This link joins the shoulder and elbow of a welding robot, 3,000 a year. Take the shoulder axis as origin, z up the link and y along the axis; the elbow axis is at z = 600. The link lies on the -y side of two reducers. The shoulder's seats at y = -84 (135 mm pilot, twelve M8 on 156 mm), the elbow's at y = -95 (102 mm pilot, twelve M6 on 121 mm), and both are greased through the link on their axes. Peak torques are 1,275 and 610 N m, with an estimated 800 N m of twist when the base speeds up. A 32 mm cable bundle runs up it under a cover on ten M6 at y = -167. It swings from -90 to 160 degrees forward of upright, then stops on two 22 mm buffers at radius 103, 191.5 and 222.5 degrees; the elbow swings from -180 to 75, with a buffer at radius 82, 45 degrees.

Twist decides the section. A closed box about 106 x 53 mm with 10 mm walls is roughly 25 times stiffer in twist than the same box slit open, so the outer wall stays shut from z = 185 to 478 except for one window. The cables enter and leave through slots beyond those ends, and the box needs no help from the cover.

Sand casting in A356-T6 gives the hollow with a core; the reducer faces, pilots and cover face are then milled. The hubs have radii of 86.5 and 70 mm, just enough to put metal round the bolt circles. At 1,275 N m each M8 passes 1,275 / (0.078 x 12) = 1.4 kN by friction, and its thread is 18.5 mm deep because the metal is soft.

Curved lugs for both stops are cast on. A plug thread in the middle of each hub lets grease into the reducer behind it.

CAD program (build123d, mm):

```python
"""Lower arm."""

import math
from collections import namedtuple
from types import SimpleNamespace as Sizes
from build123d import *

ARM_LENGTH = 600
LIMITS = {"J1": (-170, 170), "J2": (-90, 160), "J3": (-180, 75), "J4": (-190, 190), "J5": (-140, 140), "J6": (-270, 270)}
DRAFT, STOCK, LEAD_IN = 1.3, 2, 0.5  # flat sides of castings lean from a parting line by this draft
PITCH = {2: 0.4, 2.5: 0.45, 3: 0.5, 4: 0.7, 5: 0.8, 6: 1, 8: 1.25, 10: 1.5, 12: 1.75, 16: 2}
BUFFER = Sizes(d=22, thread=16, stud=20, lengths={"Stop buffer": 22, "Long stop buffer": 34})
J3_STOP = Sizes(radius=82, angle=45, overrun=3, lug=(70, 91), lug_y=(-104, -72))
J2_DRIVE = Sizes(motor=-11.5, heads=-26, carrier_face=-36, flange=(-60, -84), hole=50, carrier=122, body=141, case=172, pilot=135, inner_circle=92, outer_circle=156, bolt=8, count=(16, 12), sleeve=36, o_ring=106, cranks=64)
J3_DRIVE = Sizes(motor=-32, heads=-44, carrier_face=-54, flange=(-76, -95), hole=36, carrier=92, body=108, case=133, pilot=102, inner_circle=66, outer_circle=121, bolt=6, count=(16, 12), sleeve=25, o_ring=78, cranks=46)
ARM = Sizes(hubs=(86.5, 70), back=-167, wall=10, holes=[(170, 44), (306, 38), (444, 38)], slot=27, closed=(185, 478), window=(335, 410), cover=(152, 500, 39), cover_screws=range(225, 466, 60),
            rows=[(0, 84, -128, -84, 6), (80, 74, -147, -85, 10), (140, 65, -158, -95, 14), (205, 56, -168, -112, 16), (330, 53, -168, -115, 16),
                  (470, 54, -168, -114, 16), (525, 62, -162, -97, 10), (600, 69, -146, -95, 5)])  # closed, window: of the outer wall; rows: z, half width, outer y, inner y, bevel
X, Y, Z = Vector(1, 0, 0), Vector(0, 1, 0), Vector(0, 0, 1)


def polar(radius, angle):
    return radius * math.cos(math.radians(angle)), radius * math.sin(math.radians(angle))


def evenly(count, first=0):
    return [first + 360 * k / count for k in range(count)]


def on(axis, level, points):
    """Points (u, v) on a plane across that axis: (y, z) for X, (x, z) for Y, (x, y) for Z."""
    u, v = (Y, Z) if axis.X else (X, Z) if axis.Y else (X, Y)
    return [axis * level + u * p[0] + v * p[1] for p in points]


def circle(radius, angles, centre=(0, 0)):
    return [(centre[0] + u, centre[1] + v) for u, v in (polar(radius, a) for a in angles)]


def rectangle(u0, u1, v0, v1, r=0):
    return [(u0, v0, r), (u1, v0, r), (u1, v1, r), (u0, v1, r)]


def radii(points):
    return [p[2] if len(p) > 2 else 0 for p in points]


def inset(points, by):
    """The outline moved inward; corner radii follow."""
    flat = [Vector(p[0], p[1]) for p in points]
    turn = math.copysign(1, sum(a.cross(b).Z for a, b in zip(flat, flat[1:] + flat[:1])))
    out = []
    for k, (p, r) in enumerate(zip(flat, radii(points))):
        a, b = (p - flat[k - 1]).normalized(), (flat[(k + 1) % len(flat)] - p).normalized()
        q = p + Z.cross(a + b) * (turn * by / (1 + a.dot(b)))
        out.append((q.X, q.Y, r and max(r - by * math.copysign(1, turn * a.cross(b).Z), 0.6)))
    return out


def rounded(corners, rs):
    """A closed wire through the corners, each rounded to its radius."""
    arcs = []
    for k, (p, r) in enumerate(zip(corners, rs)):
        a, b = (corners[k - 1] - p).normalized(), (corners[(k + 1) % len(corners)] - p).normalized()
        half = math.radians(a.get_angle(b)) / 2
        arcs.append((p + a * (r / math.tan(half)), p + (a + b).normalized() * (r / math.sin(half) - r), p + b * (r / math.tan(half))) if r else (p, None, p))
    edges = []
    for (start, mid, end), following in zip(arcs, arcs[1:] + arcs[:1]):
        edges += [Edge.make_three_point_arc(start, mid, end)] if mid else []
        edges += [Edge.make_line(end, following[0])] if (end - following[0]).length > 1e-6 else []
    return Wire(edges)


def outline(axis, level, points):
    return rounded(on(axis, level, points), radii(points))


def lofted(axis, sections):
    """A faceted body through sections (level, outline)."""
    return Solid.make_loft([outline(axis, level, points) for level, points in sections], ruled=True)


def prism(axis, points, start, end):
    return Solid.extrude(Face(outline(axis, start, points)), axis * (end - start))


def drafted(axis, points, start, end, parting, edges=(0, 0), draft=DRAFT):
    """An outline drawn both ways from the parting, with draft; edges: radii round its two ends."""
    slope = math.tan(math.radians(draft))
    levels = sorted({start, end, min(max(parting, start), end)})
    body = lofted(axis, [(level, inset(points, abs(level - parting) * slope)) for level in levels])
    for level, r in zip((start, end), edges):
        if r:
            body = body.fillet(r, [e for e in body.edges() if all(abs((e @ t).dot(axis) - level) < 1e-4 for t in (0, 0.5))])
    return body


def frame(origin, way, across=None):
    """A place whose z points along way."""
    return Plane(origin, across or (Y if abs(way.X) > 0.9 else X - way * way.X), way).location


def rod(origin, way, d, length, end_d=None):
    plane = Plane(frame(origin, way))
    return Solid.make_cone(d / 2, end_d / 2, length, plane) if end_d else Solid.make_cylinder(d / 2, length, plane)


def half_section(points):
    return Face(outline(Y, 0, points))


def spun(points):
    return Solid.revolve(half_section(points), 360, Axis.Z)


Cut = namedtuple("Cut", "kind name way spots d depth above inner pitch", defaults=(0, 0, 0))
HOLES = ("drill", "tap", "ream")


def drilled(name, way, spots, d, depth, above=0):
    return Cut("drill", name, way, spots, d, depth, above)


def tapped(name, way, spots, thread, depth, above=0, pitch=None):
    return Cut("tap", name, way, spots, thread, depth, above, pitch=pitch or PITCH[thread])


def plug_hole(name, way, spots, thread, depth):
    """For a screw plug DIN 906."""
    return tapped(name, way, spots, thread, depth, pitch=1)


def zero_mark(way, spots):
    """Two of these stand side by side at an axis's zero. They give the motor's turn; its encoder gives the rest."""
    return drilled("zero mark", way, spots, 3, 0.5, 1.5)


def pocket(name, way, spots, d, depth, above=0, cored=0):
    return Cut("pocket", name, way, spots, d, depth, above, cored)


def seat(name, way, spots, d, depth, cored=0):
    """A finished bore with a lead-in."""
    return Cut("seat", name, way, spots, d, depth, 0, cored)


def faced(name, way, corners, above=STOCK + 1, cutter=20):
    """A flat inside the corners, as a cutter of that size leaves it."""
    return Cut("face", name, way, corners, cutter, 0, above)


def tap_drill_depth(cut):
    return cut.depth + 2.5 * cut.pitch


def cut_section(cut):
    r, top, point = cut.d / 2, cut.above + 0.01, math.tan(math.radians(20))
    if cut.kind == "tap":
        core, deep = round(cut.d - cut.pitch, 1) / 2, tap_drill_depth(cut)
        return [(0, top), (r, top), (r, -cut.depth), (core, -cut.depth), (core, -deep), (0, -deep - core * point)]
    if cut.kind == "drill":
        return [(0, top), (r, top), (r, -cut.depth), (0, -cut.depth - r * point)]
    if cut.kind == "ream":
        return [(0, top), (r, top), (r, -cut.depth), (r - 0.1, -cut.depth), (r - 0.1, -cut.depth - 1), (0, -cut.depth - 1 - r * point)]
    if cut.kind == "seat":
        return [(0, top), (r + LEAD_IN + top, top), (r, -LEAD_IN), (r, -cut.depth), (0, -cut.depth)]
    if cut.kind == "spigot":
        return [(r - LEAD_IN - 0.01, 0.01), *([(r - LEAD_IN - 0.01, top)] if cut.above else []), (cut.inner / 2, top), (cut.inner / 2, -cut.depth), (r, -cut.depth), (r, -LEAD_IN)]
    return [(0, top), (r, top), (r, -cut.depth), (0, -cut.depth)]


def machine(cuts):
    """Takes the features off the piece that is being built."""
    flats = [Solid.extrude(Face(rounded(cut.spots, [cut.d / 2] * len(cut.spots))), cut.way * cut.above) for cut in cuts if cut.kind == "face"]
    rounds = [(cut, spun(cut_section(cut))) for cut in cuts if cut.kind != "face"]
    for tools in (*flats, *([tool.moved(frame(spot, cut.way)) for cut, tool in rounds if (cut.kind in HOLES) == holes for spot in cut.spots] for holes in (False, True))):
        if tools:
            add(tools, mode=Mode.SUBTRACT)


SLOPE = math.tan(math.radians(DRAFT))


def from_upright(radius, angles, centre=(0, 0)):
    return circle(radius, [90 - a for a in angles], centre)


def outer_bolts(drive, centre=(0, 0)):
    return circle(drive.outer_circle / 2, evenly(drive.count[1], 180 / drive.count[1]), centre)


ARM_COVER_SCREWS = [(side * (ARM.slot + 7), z) for z in ARM.cover_screws for side in (1, -1)]
ARM_ENDS = [(0, J2_DRIVE, ARM.hubs[0], -1), (ARM_LENGTH, J3_DRIVE, ARM.hubs[1], 1)]
ARM_FIXTURE_HOLES = [ARM_COVER_SCREWS[0], ARM_COVER_SCREWS[-1]]  # these two go right through, for the screws that hold it on the mill
ARM_PAD = Sizes(x=ARM.hubs[0] + 3, y=(-110, -92), z=14)
ARM_MARKS = [zero_mark(X, [Vector(ARM_PAD.x, sum(ARM_PAD.y) / 2, 0)]), zero_mark(-X, [Vector(-ARM.hubs[1], -103, ARM_LENGTH)])]


def j3_lug():
    """Its ends are radial; the elbow's buffer meets them."""
    aside = J3_STOP.overrun + math.degrees(math.asin(BUFFER.d / 2 / J3_STOP.radius))
    front, rear = J3_STOP.angle + LIMITS["J3"][1] + aside, J3_STOP.angle + LIMITS["J3"][0] - aside + 360
    (inner, outer), centre = J3_STOP.lug, (0, ARM_LENGTH)
    rim = [(*p, 30) for p in from_upright(outer + 2, (155, 180, 200), centre)]
    ends = from_upright(outer, [front], centre) + rim + from_upright(outer, [rear], centre) + from_upright(inner - 4, [rear], centre) + [(0, ARM_LENGTH - 40)] + from_upright(inner - 4, [front], centre)
    return prism(Y, ends, -120, -60) & drafted(X, rectangle(*J3_STOP.lug_y, ARM_LENGTH - 110, ARM_LENGTH), -90, 90, 0)


def arm_section(row, less=0):
    _, half, outer, inner, bevel = row
    lean = half * SLOPE
    side = [(0, inner), (half - 1.3 * bevel, inner - lean, 8), (half, inner - lean - bevel, 6), (half, outer + lean + 6, 6), (half - 9, outer + lean, 6), (0, outer - 1)]
    return inset(side + [(-u, *rest) for u, *rest in side[-2:0:-1]], less)


def arm_body():
    with BuildPart() as arm:
        add(lofted(Z, [(row[0], arm_section(row)) for row in ARM.rows]))
        for z, drive, radius, way in ARM_ENDS:
            face, outer = drive.flange[1] + STOCK + 1.5, ARM.rows[-(way > 0)][2] - 1.5
            hub = spun([(0, -1), (radius, -1), (radius, face - outer - 12, 10), (radius - 9, face - outer), (0, face - outer + 2)]).moved(frame(Vector(0, face, z), -Y))
            hub &= drafted(X, rectangle(-200, face, z - 110, z + 110), -100, 100, 0)
            wedge = [(outer - 3, z - way * 8), (outer + 18, z + way * (radius + 2)), (outer - 40, z + way * (radius + 2)), (outer - 40, z - way * 8)]
            add(hub - lofted(X, [(-100, [(u + 3, v) for u, v in wedge]), (0, wedge), (100, [(u + 3, v) for u, v in wedge])]))
        lug = [(-58, 74), (0, 71), (34, 74), (39, 99, 3), (0, 108), (-30, 103, 70), (-67, 85, 3)]
        add(lofted(Y, [(-104, inset(lug, -1)), (-59, lug)]) & lofted(X, [(u, rectangle(-120, -60 - abs(u) * SLOPE, 60, 130)) for u in (-90, 0, 90)]))  # the J2 stop's lug
        add([j3_lug(), drafted(X, rectangle(*ARM_PAD.y, -ARM_PAD.z, ARM_PAD.z, 3), 70, ARM_PAD.x, 70, (0, 1.5), 5)])
    return arm.part


def arm_rooms():  # the hollow and the cable's ways into it
    rows = [(100, 71, -151, -89, 11), *ARM.rows[2:-2], (515, 60, -163, -101, 11)]
    hollow = lofted(Z, [(row[0], arm_section(row, ARM.wall)) for row in rows])
    slot = prism(X, [(-190, 30), (-110, 30), (-112, 85), (-140, 150), (-140, 480), (-120, 530), (-120, 575), (-190, 575)], -ARM.slot - 1, ARM.slot + 1)
    openings = [slot & prism(Y, rectangle(-ARM.slot, ARM.slot, *span, 20), -200, -100) for span in ((0, ARM.closed[0]), ARM.window, (ARM.closed[1], ARM_LENGTH))]
    dishes = [rod(Vector(0, drive.flange[1] - 20, z), -Y, 2 * radius - 52, 80, 2 * radius - 34) for z, drive, radius, _ in ARM_ENDS]
    return [hollow, *openings, *dishes, *(rod(Vector(0, -85, z), -Y, d, 55) for z, d in ARM.holes)]


ARM_CUTS = [
    *(cut for z, drive, radius, _ in ARM_ENDS for cut in (
        pocket("reducer face", Y, on(Y, drive.flange[1], [(0, z)]), 2 * radius + 1, 0, 26),
        seat("reducer pilot", Y, on(Y, drive.flange[1], [(0, z)]), drive.pilot, 8),
        tapped("reducer bolts", Y, on(Y, drive.flange[1], outer_bolts(drive, (0, z))), drive.bolt, 2 * drive.bolt + 2.5),
        plug_hole("grease plug", Y, on(Y, drive.flange[1] - 8, [(0, z)]), 8, 15.5))),
    faced("cover face", -Y, on(Y, ARM.back, rectangle(-62, 62, 150, 520)), 4),
    tapped("cover screws", -Y, on(Y, ARM.back, ARM_COVER_SCREWS), 6, 15),
    drilled("fixture holes", -Y, on(Y, ARM.back, ARM_FIXTURE_HOLES), 5, 58),
]

with BuildPart() as arm:
    add(arm_body())
    add(arm_rooms(), mode=Mode.SUBTRACT)
    machine(ARM_CUTS + ARM_MARKS)

result = arm.part
```
